The ball screw of a small vertical lift turns in one 608 bearing, 22 across. Above, the bearing's outer ring rests against a shoulder with an 18 bore. Design what holds that ring from below.

Depths are measured down from the bearing's lower face, all on one axis.

- The aluminium housing has an M25 x 1 thread from 2 to 7. Below it the bore opens to 30, and that is the only way in for part and tool.
- A hexagon nut, 14 across flats, turns with the screw from 0 to 5.
- A shaft coupling 20 across turns too; its top is at 6.

When the lift pushes up, the screw pushes the bearing down onto your part, with up to 1,300 N at the motor's short peak. The bearing must have no end play, and must come out for replacement. It sits in room air. Thirty lifts are built each year.

The housing's thread and the narrow way in call for a ring nut, which clamps the outer ring without end play and unscrews again. It is turned from stainless bar. Thread and nose come from one chucking, so the nose presses square on the bearing.

The ring is 7 long: 4.5 of M25 x 1 thread, then a nose 21.5 across and 2.5 long that passes the end of the thread and touches only the outer ring. The nose has 109 mm² of face, so 1,300 N presses with 12 MPa, before tightening.

The 18 bore clears the turning nut, which is 16.2 across its corners. The coupling's top comes 1 mm inside the ring, so the lower end is recessed to 21, 2 deep. That leaves 0.5 round the coupling and 1 above it.

A slot 4 wide and 2 deep crosses the lower end, for a pin spanner put in through the 30 bore.

With a dry thread the ring could work loose as the lift starts, stops and reverses, and bring back the end play. So it goes in with a drop of low-strength thread locker on its thread, kept away from the nose and the bearing; the spanner can still unscrew it. Between stainless steel and aluminium the locker cures slowly, so the ring's thread is wiped with its activator first.

The part in build123d (millimetres):

```python
"""Bearing retainer. A slotted ring nut that clamps the bearing's outer ring against the shoulder above it.
Drawn upward from its lower end at z = 0; the nose meets the bearing's lower face at z = 7"""

from build123d import *

ON_BASE = (Align.CENTER, Align.CENTER, Align.MIN)
BEARING_SHOULDER = 18
RETAINER_THREAD, RETAINER_L, RETAINER_NOSE, RETAINER_RECESS, RETAINER_SLOT = (25, 1), 7, (21.5, 2.5), (21, 2), (4, 2)


def block(x0, x1, y0, y1, z0, z1, r=0, mode=Mode.ADD):
    with BuildSketch(Plane.XY.offset(z0)) as plan:
        with Locations(((x0 + x1) / 2, (y0 + y1) / 2)):
            RectangleRounded(x1 - x0, y1 - y0, r) if r else Rectangle(x1 - x0, y1 - y0)
    extrude(plan.sketch, z1 - z0, mode=mode)


def slab(length, width, z0, z1, r=0, mode=Mode.ADD):
    block(-length / 2, length / 2, -width / 2, width / 2, z0, z1, r, mode)


def disc(d, z0, z1, mode=Mode.ADD):
    with Locations((0, 0, z0)):
        Cylinder(d / 2, z1 - z0, align=ON_BASE, mode=mode)


def bore(d, z0, z1):
    disc(d, z0, z1, Mode.SUBTRACT)


(d, pitch), (nose, nose_l), (recess, recess_l), (slot, slot_l) = RETAINER_THREAD, RETAINER_NOSE, RETAINER_RECESS, RETAINER_SLOT
with BuildPart() as retainer:
    disc(d, 0, RETAINER_L - nose_l)  # the thread, which goes in with low-strength thread locker
    chamfer(retainer.edges().sort_by(Axis.Z)[-1], 0.7 * pitch)
    disc(nose, 0, RETAINER_L)
    bore(BEARING_SHOULDER, 0, RETAINER_L)
    bore(recess, 0, recess_l)
    slab(2 * d, slot, 0, slot_l, mode=Mode.SUBTRACT)

result = retainer.part
```
